- Job: airtight upper skin of a soft gripper's vacuum chamber, and the seal round its air port. Heights are from the middle of its top face.
- Inside it lies a stiff cup that bears the pressure and stands 150 °C. Its roof is 2.5 mm down and 85.3 mm across, with an edge radius of 4 mm; its wall flares to 88.8 mm at 18.2 mm down.
- A threaded metal port, 13 mm outside, ends 1 mm below the top face. A 10 mm thread enters it, and a 12 mm hexagon shoulder always stops 1 mm above the top face. That joint must be airtight.
- The chamber's lower half has a lip that is to be bonded inside this part: 91.8 mm across at 24.5 mm down, 90.6 mm at its end, 18.5 mm down. Below it is a shoulder, 95.4 mm across.
- Loads: 60 kPa of vacuum, release pulses of 15 kPa.
- Indoors, wiped daily. 3,000 a year.

The stiff cup carries the load, so this part only has to seal. It is silicone, pressed directly over the primed cup; the rubber cures at 150 °C, which the cup stands. That needs no second joint between skin and cup.

The roof is 2.5 mm thick and the wall about the same. Round the port stands a collar, 14 mm across and 1.5 mm high. With the rubber under it, down to the metal port, it is 2.5 mm deep. The hexagon shoulder stops 1 mm above the top face, so it squeezes the collar by 0.5 mm, a fifth: enough to seal, and the same every time. The hole of 10.2 mm clears the thread.

At the bottom the wall thins to a lip of 1.3 mm, which goes over the lower half's lip and leaves 0.3 mm all round for adhesive. At 95 mm its outside runs nearly flush into the shoulder below. The top edge is rounded by 6 mm.

CAD program (CadQuery, mm):

```python
"""Cap. Upper half of the chamber's skin, moulded over the stiff cup; its lip lies over the lower half's. Origin: the middle of the top face."""

import cadquery as cq

HEIGHT = 77  # of the gripper; this and the sizes named _Z are measured up from its finger tips
COLLAR_D, COLLAR_H = 14, 1.5
TOP_Z = HEIGHT - COLLAR_H
TOP_D, TOP_EDGE_R, CROWN_STEP = 90, 6, 0.2  # a fine line runs round below the rounded edge
SEAM_D = 95
SEAM_Z = 51
SEAM_EDGE_R = 0.4
CAP_H = TOP_Z - SEAM_Z
CAP_WALL, ROOF_T, ROOF_FILLET = 2.6, 2.5, 4
LAP_D, LAP_L, BOND_GAP = 91.8, 6, 0.3  # the lap runs up from the seam, and is bonded with RTV silicone
PORT_CLEAR_D = 10.2
WALL_SLOPE = (SEAM_D - TOP_D) / 2 / CAP_H
SKIRT_PLAY = 0.1
CUP_BORE = 89  # of the chamber's lower half; the stiff cup's wall runs on down into it
KNEE_R, KNEE_Z = CUP_BORE / 2 - SKIRT_PLAY, SEAM_Z + LAP_L + BOND_GAP  # the cap's rubber covers the stiff cup down to here
ROOF_R = TOP_D / 2 + WALL_SLOPE * ROOF_T - CAP_WALL
INSERT_D = 13
INSERT_SUNK = 1


def corner(x, y):
    """The corner of a sketch that lies nearest to x, y."""
    return cq.selectors.NearestToPointSelector((x, y, 0))


top_r, seam_r, lap_r = TOP_D / 2, SEAM_D / 2, LAP_D / 2 + BOND_GAP
crown_r = top_r + WALL_SLOPE * TOP_EDGE_R
pocket_r, lap_end = INSERT_D / 2, KNEE_Z - TOP_Z
points = [(PORT_CLEAR_D / 2, COLLAR_H), (COLLAR_D / 2, COLLAR_H), (COLLAR_D / 2, 0), (top_r - CROWN_STEP, 0),
          (crown_r - CROWN_STEP, -TOP_EDGE_R), (crown_r, -TOP_EDGE_R), (seam_r, -CAP_H), (lap_r, -CAP_H),
          (lap_r - WALL_SLOPE * LAP_L, lap_end), (KNEE_R, lap_end), (ROOF_R, -ROOF_T),
          (pocket_r, -ROOF_T), (pocket_r, -INSERT_SUNK), (PORT_CLEAR_D / 2, -INSERT_SUNK)]
section = (
    cq.Sketch()
    .polygon(points + points[:1])
    .vertices(corner(top_r, 0)).fillet(TOP_EDGE_R).reset()
    .vertices(corner(seam_r, -CAP_H)).fillet(SEAM_EDGE_R).reset()
    .vertices(corner(COLLAR_D / 2, COLLAR_H)).fillet(SEAM_EDGE_R).reset()
    .vertices(corner(ROOF_R, -ROOF_T)).fillet(ROOF_FILLET).reset()
)
cap = cq.Workplane("XZ").placeSketch(section).revolve(360, (0, 0, 0), (0, 1, 0))

result = cap
```
